This upright carrier holds the motor-driven lid lock of a benchtop centrifuge and takes the lid's pull into base and deck. Positions are (left, up) in mm from the gearmotor's shaft. A hook slides 0.25 mm from one face, the depth datum.
- Base and deck: at -132 and +104.5, with M4 screws at -55 and +53 left, 13.5 mm out on the hook's side.
- Eccentric: 13.9 mm journal at (0, 0).
- Hook: its head swings out to -43 left, above 98 only to -40, and rises to 102.7.
- Gearmotor, on the far side: M3 threads at (-9, ±9) and (24, ±9).
- Pins: 6 mm at (5, ±38), 4 mm at (39, 48).
- Switches: M2 screws at (-3.25 and 6.25, 67.5) and (16.75 and 26.25, -30.5).
- Lid's striker: 6.1 mm thick, at -1 left, comes down to 77. A slam must end above 75.3, where its switch bottoms.
- Mid-stroke pull: 2 N m / 4 mm = 500 N, 2.6 mm out.
- 3,000 a year.

I make the carrier as a channel of 3.04 mm DC01 steel, laser cut, bent twice and zinc plated. Its flanges meet base and deck, so a pull on the lid goes into the chassis and not into one sheet alone.

Both flanges are cut away over the middle 80 mm, at the top for the striker and for the hook's head, which rises 1.2 mm past the flange's underside. That leaves feet 28 mm wide. The pull lies 10.9 mm from the lower feet's screws and bends the feet most there: 500 x 10.9 / 70 mm³ = 78 MPa, if they took it alone.

The striker enters a 10 mm slot with 2 mm of air on each side. The slot ends at 76.2, which is 0.8 mm under the shut striker, so a slammed lid lands on steel 0.9 mm before the switch bottoms.

A 14 mm hole is the journal's bearing. The 6 mm pins are pressed into 5.97 mm holes. A laser holds only about 0.1 mm, so these three holes are cut small and reamed. The gearmotor's four holes are countersunk, because the hook passes 0.25 mm from them.

CAD program (CadQuery, mm):

```python
"""Lock plate. Stands between base and deck, so that a pull on the lid goes into the chassis.

x runs toward the hook's side, y to the left and z up. The gearmotor's shaft is at y = 1, z = 152; the face by the hook is at x = -193.5.
"""

import cadquery as cq

SHEET = 1.52
PLATE = 3.04
CLEAR = {3: 3.4, 4: 4.5, 5: 5.5, 6: 6.6}
CLINCH = {3: 4.2, 4: 5.4, 5: 6.4}  # holes of clinch nuts
TIGHT = 0.03  # dowel holes are reamed under size
BASE_Z = 17
FLOOR = BASE_Z + PLATE
DECK = 258
UNDER_DECK = DECK - SHEET
LOCK_X = -193.5
LOCK_AXIS = (1, 152)
THROW = 4
JOURNAL_D = 14
EYE_R = 17
GUIDE_D = 6
ARM_D = 4
STOP_R = 38
GUIDE_AT, STOP_AT = ((LOCK_AXIS[0] + (GUIDE_D + ARM_D) / 2, LOCK_AXIS[1] + s * STOP_R) for s in (1, -1))
EYE = (LOCK_AXIS[0], LOCK_AXIS[1] - THROW)
ANCHOR_AT = (40, 200)
STRIKER_TIP = 229
LOCK_SCREWS = [(-180, y) for y in (-54, 54)]
GEARMOTOR_SCREWS = [(LOCK_AXIS[0] + y, LOCK_AXIS[1] + z) for y in (-9, 24) for z in (-9, 9)]
LIMITS = [(0, STRIKER_TIP), (EYE[0] + 19, EYE[1] - EYE_R)]  # tips of the pressed plungers: lid down; hook's toe down, which it is only with the nose swung in
LIMIT_HOLES = [(-2.25, -9.5), (7.25, -9.5)]
LID_STOP = STRIKER_TIP - 0.8  # the lock plate stops a slammed lid before its switch bottoms
LIMIT_SCREWS = [(y + u, z + v) for y, z in LIMITS for u, v in LIMIT_HOLES]


def rounded(corners):
    """A polygon; a third number rounds that corner."""
    points = [c[:2] for c in corners]
    outline = cq.Sketch().polygon(points + points[:1])
    for x, y, r in (c for c in corners if len(c) > 2):
        outline = outline.reset().vertices(cq.selectors.NearestToPointSelector((x, y, 0))).fillet(r)
    return outline.reset()


# the bent sheet: inside radius of one thickness
inside = (
    cq.Workplane("XY", origin=(LOCK_X, 0, FLOOR + PLATE))
    .box(30, 140, UNDER_DECK - FLOOR - 2 * PLATE, centered=(False, True, False))
    .edges("|Y and <X")
    .fillet(PLATE)
)
plate = (
    cq.Workplane("XY", origin=(LOCK_X - PLATE, 0, FLOOR))
    .box(-172 - LOCK_X + PLATE, 2 * 68, UNDER_DECK - FLOOR, centered=(False, True, False))
    .edges("|Y and <X")
    .fillet(2 * PLATE)
    .cut(inside)
)

# notches at deck and base
for corners in (
    [(-40, DECK), (-40, 246, 3), (-5, 246, 2), (-5, LID_STOP, 1.5), (5, LID_STOP, 1.5), (5, 246, 2), (40, 246, 3), (40, DECK)],
    [(-40, BASE_Z), (40, BASE_Z), (40, 32, 3), (-40, 32, 3)],
):
    plate = plate.cut(cq.Workplane("YZ", origin=(-200, 0, 0)).placeSketch(rounded(corners)).extrude(40))

# holes in the web
plate = (
    plate.copyWorkplane(cq.Workplane("YZ", origin=(LOCK_X, 0, 0)))
    .pushPoints([LOCK_AXIS])
    .hole(JOURNAL_D)
    .pushPoints([GUIDE_AT, STOP_AT])
    .hole(GUIDE_D - TIGHT)
    .pushPoints([ANCHOR_AT])
    .hole(4)
    .pushPoints(LIMIT_SCREWS)
    .hole(2)
    .pushPoints(GEARMOTOR_SCREWS)
    .cskHole(CLEAR[3], 2 * 3.4, 90)
)

# clinch nuts, through both flanges
plate = (
    plate.copyWorkplane(cq.Workplane("XY", origin=(0, 0, UNDER_DECK)))
    .pushPoints(LOCK_SCREWS)
    .hole(CLINCH[4])
)

result = plate
```
